- Job: close the hole over a status lamp in a wearable device's painted cover. The lamp should show when lit, and the parts behind it should not.
- Hole: 6.6 × 3.4 mm, corner radius 1.3 mm, straight through a wall 1.7 mm thick along the hole. Both wall faces lie 24° off square to the hole's axis, and fall along the hole's length, 9° aside.
- At the higher end of the hole the wall's underside is relieved by 0.9 mm, which leaves room for a moulding stub.
- The lamp's board lies about 3 mm under the wall.
- It is put in from inside and must stay in for good. Nothing may stand above the outer face, where fingers and sleeves rub.
- Sweat and skin oil; 2,000 a year.

Light must pass while the inside stays hidden, so I choose smoked polycarbonate. The piece is injection moulded, with its parting along the underside.

The outline is 6.4 × 3.2 mm with 1.2 mm corners. That leaves 0.1 mm all round, a thin and even gap for the adhesive that holds it.

Top and bottom are cut to the wall's 24° tilt, so the window looks like part of the cover. It is 1.6 mm thick: flush with the wall's underside and 0.1 mm below its outer face. The small setback spares the surface some rubbing and hides a slight error in height. The gate goes at the relieved end, where a trimmed stub does not lift the window.

The model, in OpenSCAD:

```openscad
/*
Window, drawn at its place in the cover.

z runs outward along the hole, from the cover's flat top. The hole's middle is at x -38.3, y -34.6, and its length is turned by 17 degrees from x.
*/

$fn = 96;

// half width of the flat top at the front, its taper, and the fall of the side facets
CREST = 16;
CREST_TAPER = 8;
FACET = 24;
// how far the outer face and the underside of the wall round the hole lie under the cover's top, along z
COVER_WALL = 1.7;
SKIRT = 3.4;
WINDOW = [[-38.3, -34.6], 6.4, 3.2, 1.2, 17];  // middle, width, length, corner radius, turn

module opening(key) {
    radius = key[3];
    translate(key[0])
        rotate(key[4])
            offset(r = radius)
                square([key[1] - 2 * radius, key[2] - 2 * radius], center = true);
}

// What lies over an outline between two levels of the left side facet.
module layer(top, under) {
    slope_x = tan(FACET);
    slope_y = tan(CREST_TAPER) * tan(FACET);
    multmatrix([
        [1, 0, 0, 0],
        [0, 1, 0, 0],
        [slope_x, slope_y, 1, CREST * slope_x - under],
        [0, 0, 0, 1]
    ])
        linear_extrude(height = under - top)
            children();
}

layer(COVER_WALL + 0.1, SKIRT)
    opening(WINDOW);
```
